This is the rear side of a desktop robot's electronics box, 233 mm square outside. Seen from inside, x = 0 is the middle of the side and z = 0 its lower edge.

- The lid rests on it at z = 75, and the lid's 4 mm skirt hangs down outside it to z = 54. Two M3 lid screws come from outside at x = -54.5 and 55.5, z = 63, into tee nuts with a 4 mm barrel 5.2 long.
- Floor: 4 mm thick, underside at z = 4; its edge reaches 1.8 mm past this wall's inner face, into the wall.
- Left neighbour: 6 mm thick, with a rebate 2 deep for this wall's end. Right neighbour: its 6 mm end stops 4 mm short of this wall's outer face.
- Supply socket with an M12 neck 14 long and a 4.3 mm nut, at x = -85, z = 20.
- Round snap-in switch for a 20 mm hole in a 2 mm panel, at x = -45, z = 32.
- At least 600 mm² of air openings, none wider than 5 mm.
- Ten a year, indoors.

A flat panel with holes at given places is router work, and 6 mm plywood suits both the glued corners and the fittings. The tee nuts' 5.2 mm barrels stay inside it, and the supply socket's 14 mm neck passes 6 mm of wood and 4.3 of nut.

The switch is the exception, because its wings only catch behind 2 mm. I sink a round recess, 28 across, from the inner face and leave 2 mm there, so the rest of the wall keeps its full thickness.

For air I cut seven upright slots, 4 x 28 mm at a pitch of 12. They give about 760 mm², and 4 mm is under the limit. They stand to the right of the switch, clear of both fittings.

The floor's groove is 4.2 wide and 2 deep, for 4 mm plywood. The right end has a rebate 2 deep for the neighbour, and the left end stops 4 mm short of the corner to enter the other neighbour's rebate. All of these open to the inner face, so one setting of the sheet does them all.

CAD program (OpenSCAD, mm):

```openscad
// Rear wall.

$fn = 96;
eps = 0.01;

LID_TOP = 81;
LID_S = 242;
SKIRT_T = 4;
PANEL_T = 6;
PANEL_S = LID_S - 2 * SKIRT_T;
BOX_S = 233;
BOX_PLAY = (PANEL_S - BOX_S) / 2;
BOX_X = -BOX_PLAY;  // the lid screws draw the box against the left and rear skirts
LID_SCREWS = [-55, 55];
LID_SCREW_Z = 63;
TEE_HOLE = 4;
WALL_H = LID_TOP - PANEL_T;
WALL_T = 6;
GROOVE = 2;  // depth of grooves and rebates
WOOD_PLAY = 0.2;
FLOOR_T = 4;
FLOOR_Z = 4;
JACK_X = -85;
JACK_Z = 20;
JACK_HOLE = 12.2;
SWITCH_X = -45;
SWITCH_Z = 32;
SWITCH_HOLE = 20;
SWITCH_RECESS = 28;
SWITCH_PANEL = 2;
VENT_X = 35;
VENT_Z = 32;
VENT_PITCH = 12;
VENTS = 7;
VENT_W = 4;
VENT_H = 28;

// Outer face on z = 0, lower edge on y = 0, x = 0 in the middle of the box's side.
module wall_blank() {
    difference() {
        translate([WALL_T - GROOVE - BOX_S / 2, 0, 0])
            cube([BOX_S - WALL_T + GROOVE, WALL_H, WALL_T]);

        // rebate for the next wall, groove for the floor
        translate([BOX_S / 2 - WALL_T, -eps, WALL_T - GROOVE])
            cube([WALL_T + eps, WALL_H + 2 * eps, GROOVE + eps]);
        translate([-BOX_S / 2 - eps, FLOOR_Z, WALL_T - GROOVE])
            cube([BOX_S + 2 * eps, FLOOR_T + WOOD_PLAY, GROOVE + eps]);
    }
}

module vent() {
    hull()
        for (side = [-1, 1])
            translate([0, side * (VENT_H - VENT_W) / 2])
                circle(d = VENT_W);
}

module holes() {
    translate([JACK_X, JACK_Z])
        circle(d = JACK_HOLE);
    translate([SWITCH_X, SWITCH_Z])
        circle(d = SWITCH_HOLE);
    for (i = [0 : VENTS - 1])
        translate([VENT_X + (i - (VENTS - 1) / 2) * VENT_PITCH, VENT_Z])
            vent();
    for (x = LID_SCREWS)
        translate([x - BOX_X, LID_SCREW_Z])
            circle(d = TEE_HOLE);
}

difference() {
    wall_blank();
    translate([0, 0, -eps])
        linear_extrude(WALL_T + 2 * eps)
            holes();
    translate([SWITCH_X, SWITCH_Z, SWITCH_PANEL])  // thins the wall for the switch's wings
        cylinder(d = SWITCH_RECESS, h = WALL_T);
}
```
